The torso frame of a seated robot stands on its waist drive through this one part, which carries 27 kg, about 70 N m of tilting moment and 70 N m of peak drive torque. From the drive's axis and upward-facing output face, with x forward, the output offers a 54 mm round rim to centre on, four M5 threads on a 25 mm square for class 12.9 screws, a 3 mm dowel at x = 13 and a central cable way that needs a 12 mm hole. Side plates lie 50 mm to each side with M5 screws at x = -37, -5 and 27, a back plate lies at x = -50 with M4 screws 34 mm to each side, and a cable clip takes an M4 screw on the front at x = 40, 22 mm to the left, all 9 mm above the output face; 50 are made a year.

Plates on three sides and a drive below call for a solid block with true faces, so I mill it from 6061: 90 by 100 by 22 mm.

From below, a 54.02 mm recess, 2 mm deep, centres it on the output. The dowel hole is 3.1 mm, loose enough that it only sets the angle and can't fight the recess. A 5 mm web takes the four M5 screws. At about 9 kN each they hold by friction: 4 x 9 kN x 0.15 x 17.7 mm = 96 N m, against the 70 N m peak.

Above the web a 66 mm bore gives room for screw heads, a key and the cable. It leaves 17 mm to each side face and to the back, enough for threads 9 mm deep. At the front only 7 mm remains on the centre line, but the clip's screw sits 22 mm to the side, where the bore has curved away and a 10 mm thread fits.

The part in CadQuery (millimetres):

```python
"""Waist block. Here the drive's axis stands at x = 5, y = 0 and its output face at z = 117.94."""

import cadquery as cq

WAIST_X = 5
PITCH = {4: 0.7, 5: 0.8}
CLEAR = {5: 5.5}
DOWEL_R = 13

# Large drive
PILOT = 54
SQUARE = 25
SCREW = 5

PILOT_DEPTH, OUTPUT_PLATE, CABLE_HOLE = 2, 5, 12
DOWEL_HOLE = 3.1
SINK = 10
SEAT_PLATE = 7.94
SOCKET_LENGTH = 100
FRAME_Y = 50
FRAME_BACK = -45
WAIST_Z = SEAT_PLATE + SOCKET_LENGTH + SINK
FRONT, LOW, HIGH = 45, WAIST_Z - PILOT_DEPTH, WAIST_Z + 20
BLOCK_SCREWS = (-32, 0, 32)
TRAY_SCREW_Y = 34
CABLE_SCREW_Y = 22  # clip of the drive cable, which rises in front of the waist drive
LEAD = 0.4
MIDDLE = (LOW + HIGH) / 2


def tap(body, d, depth):
    """Blind tapped holes at the points on the stack, with the core drilled three pitches deeper."""
    return body.cboreHole(round(d - PITCH[d], 2), d, depth, depth + 3 * PITCH[d])


part = cq.Workplane("XY", origin=(0, 0, LOW)).box(
    FRONT - FRAME_BACK, 2 * FRAME_Y, HIGH - LOW, centered=(True, True, False)
)

# waist block seats
part = (
    part.faces("<Z").workplane(origin=(WAIST_X, 0, LOW))
    .hole(PILOT + 0.02, PILOT_DEPTH)
    .faces(">Z").workplane(origin=(WAIST_X, 0, HIGH))
    .hole(66, HIGH - WAIST_Z - OUTPUT_PLATE)
    .faces("<Z or >Z").edges("%CIRCLE").chamfer(LEAD)
)

# screw, dowel and cable holes in the plate that lies on the output
part = (
    part.faces(">Z").workplane(origin=(WAIST_X, 0, HIGH))
    .rect(SQUARE, SQUARE, forConstruction=True).vertices()
    .hole(CLEAR[SCREW])
    .faces(">Z").workplane(origin=(WAIST_X, 0, HIGH))
    .pushPoints([(DOWEL_R, 0)])
    .hole(DOWEL_HOLE)
    .faces(">Z").workplane(origin=(WAIST_X, 0, HIGH))
    .hole(CABLE_HOLE)
)

# block holes
for side in ("<Y", ">Y"):
    part = tap(
        part.faces(side).workplane(origin=(0, 0, MIDDLE)).pushPoints([(x, 0) for x in BLOCK_SCREWS]),
        5, 9,
    )
part = tap(
    part.faces("<X").workplane(origin=(0, 0, MIDDLE)).pushPoints([(-TRAY_SCREW_Y, 0), (TRAY_SCREW_Y, 0)]),
    4, 9,
)
part = tap(part.faces(">X").workplane(origin=(0, CABLE_SCREW_Y, MIDDLE)), 4, 10)

result = part
```
